Mount the objective lens on a moving optical head. Heights count from the floor of the round seat in the head's housing.

The seat is 12 mm in diameter and 4 mm deep, with an 8 mm light path through its floor. The lens is plano-convex, 10 mm across and 3 mm thick, with a focal length of 20 mm; its flat side faces down. The wells it looks at begin at height 34.5, and light should leave them parallel for the filters below. When the head parks, the tube slides under a hood whose roof is at height 15 and whose sides are 13.6 mm apart. Stray reflections would swamp a weak fluorescent signal. The head moves at 100 mm/s and carries no other load here. 700 a year.

Focus sets the height. With the lens's top at 14 mm, the wells begin 20.5 mm above it, about one focal length away. The tube is therefore 14 mm long and passes under the hood's roof with 1 mm to spare.

The part is round throughout, so it is turned from aluminium bar and anodised black against reflections.

Its outside is 11.92 mm, which leaves a thin film for adhesive in the 12 mm seat. An 8 mm bore carries on the housing's light path. At the top it opens to 10.1 mm for 3 mm, and the step holds the lens by its flat side, square to the axis. The lens is bonded there, since the 0.9 mm wall has no room for a threaded ring. Small chamfers of 0.3 mm on the outside help the tube into its seat.

The part in OpenSCAD (millimetres):

```openscad
// Lens tube.

$fn = 96;

TUBE_D = 12;
TUBE_L = 14;
LENS_D = 10;
LENS_T = 3;

TUBE_R = TUBE_D / 2 - 0.04;
TUBE_PROFILE = [
    [4, 0], [TUBE_R - 0.3, 0], [TUBE_R, 0.3], [TUBE_R, TUBE_L - 0.3], [TUBE_R - 0.3, TUBE_L],
    [LENS_D / 2 + 0.05, TUBE_L], [LENS_D / 2 + 0.05, TUBE_L - LENS_T], [4, TUBE_L - LENS_T]
];

// Revolves a list of [radius, z] about z.
module turned(profile) {
    rotate_extrude() polygon(profile);
}

turned(TUBE_PROFILE);
```
